This is one long wall of a sack claw's housing. It carries one end of both jaw shafts. Datums: outer face, foot line and mid-length.

- Two pillow blocks, base 127 × 38 mm, centred 130 mm either side of the middle and 29 mm in from the outer face. They stand on a level face 4 mm above the foot, each with two M10 bolts 95 mm apart.
- A 50 mm wide stop bar crosses the middle on the same level, up to 16 mm from the outer face.
- A folded roof butts on the inner face: flat for 256 mm at 190 mm height, then falling at 55° each way. An 8 mm bridge lies under it.
- A handle bolts on outside: two M8, 138 mm up, 128 and 48 mm to the right of the middle, seen from outside.
- Each block pushes outward along the wall with 6 kN, at the shaft's height of 33 mm above the level face, and down with 1.75 kN. The bar pushes down with 2.5 kN.
- Room: 450 mm long, but at the foot the jaws' outer tines swing past 203 mm from the middle. 300 a year.

Wall and bearing seat come from one 6 mm sheet of S355MC, laser-cut with all its holes and bent once. The roof and the blocks keep their places, so the sheet reaches 2 mm past the datums, outside and below. The outline, 396 × 192 mm, follows the roof, so the roof's edge can be welded all along. At the lower underside the outer tines swing past 202 mm from the middle, and the sheet ends at 198 mm.

The flange along the foot reaches 50 mm in from the datum. A block's base covers it from 10 to 48 mm, clear of the bend, whose inner radius ends at 8 mm. The blocks' 6 kN pushes act against each other through the sheet, but at the shaft's height, so they also tilt the blocks.

The downward push alone would bend a 4 mm flange: 1.75 kN × 27 mm over the block's 127 mm gives about 140 MPa. The tilting adds 6 kN × 33 mm / 95 mm = 2.1 kN at each bolt. With its half of the downward push, the outer bolt presses down with 3 kN, and 3 kN × 27 mm over half the base, 64 mm, gives about 470 MPa: twice the yield strength of S235.

So the sheet is 6 mm of S355MC. The middle of the wall then lies 1 mm further out, and 3 kN × 28 mm over the same 64 mm gives about 220 MPa, against a yield strength of 355 MPa. How that flange takes both, and the stop bar's push, is still to be tested.

The handle's seat lies 2 mm outside the datum. The handle's designer is asked to set the handle out by 2 mm on this side, and to use M8 bolts 25 mm long instead of 20 mm: the handle's 4 mm plate, the wall and a 9.5 mm lock nut already take 19.5 mm.

Bolt holes are 11 mm for the blocks, to let the shafts be lined up, and 9 mm for the handle. The upper corners are rounded to 8 mm.

CAD program (FreeCAD, mm):

```python
"""Left side plate; z = 0 is the outer datum, y = 0 the foot line, and x = 0 mid-length. The sheet reaches past the first two."""

import FreeCAD as App
import Part
from FreeCAD import Vector
from math import cos, radians, tan

CLEARANCE = {4: 4.5, 8: 9, 10: 11, 12: 13.5, 16: 17.5, 20: 21}
CLAW_L, CLAW_W, CLAW_H, CLAW_TOP, CLAW_SLOPE, CLAW_T, CLAW_FLANGE = 396, 360, 190, 256, 55, 4, 50
CLAW_OUT = 2  # the sheet, 6 mm of S355MC, reaches so far past the datums, outside and below
JAW_X = 130
BLOCK_HOLES = 95
BLOCK_Y = 151
BAR_BOLTS = ((-128, 138), (-48, 138))
SHOULDER_Z = CLAW_H - (CLAW_L - CLAW_TOP) / 2 * tan(radians(CLAW_SLOPE))
BLOCK_BOLTS = [side * JAW_X + way * BLOCK_HOLES / 2 for side in (1, -1) for way in (1, -1)]


def side_outline():
    points = [(-CLAW_L / 2, 2 * CLAW_T), (CLAW_L / 2, 2 * CLAW_T), (CLAW_L / 2, SHOULDER_Z), (CLAW_TOP / 2, CLAW_H), (-CLAW_TOP / 2, CLAW_H), (-CLAW_L / 2, SHOULDER_Z)]
    return Part.Face(Part.makePolygon([Vector(x, y, -CLAW_OUT) for x, y in points + points[:1]]))


def flange_point(y, z):
    return Vector(-CLAW_L / 2, y, z)


def bend(radius):
    """Quarter arc about the bend axis, from the flange to the plate."""
    c = 2 * CLAW_T
    m = c - radius * cos(radians(45))
    return Part.Arc(flange_point(c - radius, c), flange_point(m, m), flange_point(c, c - radius)).toShape()


hand = 1

plate = side_outline().extrude(Vector(0, 0, CLAW_T + CLAW_OUT))
mid_z = (CLAW_T - CLAW_OUT) / 2
corners = [e for e in plate.Edges if abs(e.CenterOfMass.z - mid_z) < 0.01 and e.CenterOfMass.y > SHOULDER_Z - 1]
plate = plate.makeFillet(2 * CLAW_T, corners)

flange = Part.Wire([
    bend(2 * CLAW_T + CLAW_OUT),
    Part.makeLine(flange_point(2 * CLAW_T, -CLAW_OUT), flange_point(2 * CLAW_T, CLAW_T)),
    bend(CLAW_T),
    Part.makeLine(flange_point(CLAW_T, 2 * CLAW_T), flange_point(CLAW_T, CLAW_FLANGE)),
    Part.makeLine(flange_point(CLAW_T, CLAW_FLANGE), flange_point(-CLAW_OUT, CLAW_FLANGE)),
    Part.makeLine(flange_point(-CLAW_OUT, CLAW_FLANGE), flange_point(-CLAW_OUT, 2 * CLAW_T)),
])
plate = plate.fuse(Part.Face(flange).extrude(Vector(CLAW_L, 0, 0))).removeSplitter()

holes = [Part.makeCylinder(CLEARANCE[8] / 2, CLAW_T + CLAW_OUT + 2, Vector(hand * x, y, -CLAW_OUT - 1)) for x, y in BAR_BOLTS]
holes += [Part.makeCylinder(CLEARANCE[10] / 2, 2 * CLAW_T, Vector(x, -CLAW_OUT - 1, CLAW_W / 2 - BLOCK_Y), Vector(0, 1, 0)) for x in BLOCK_BOLTS]

result = plate.cut(holes)
Part.show(result)
```
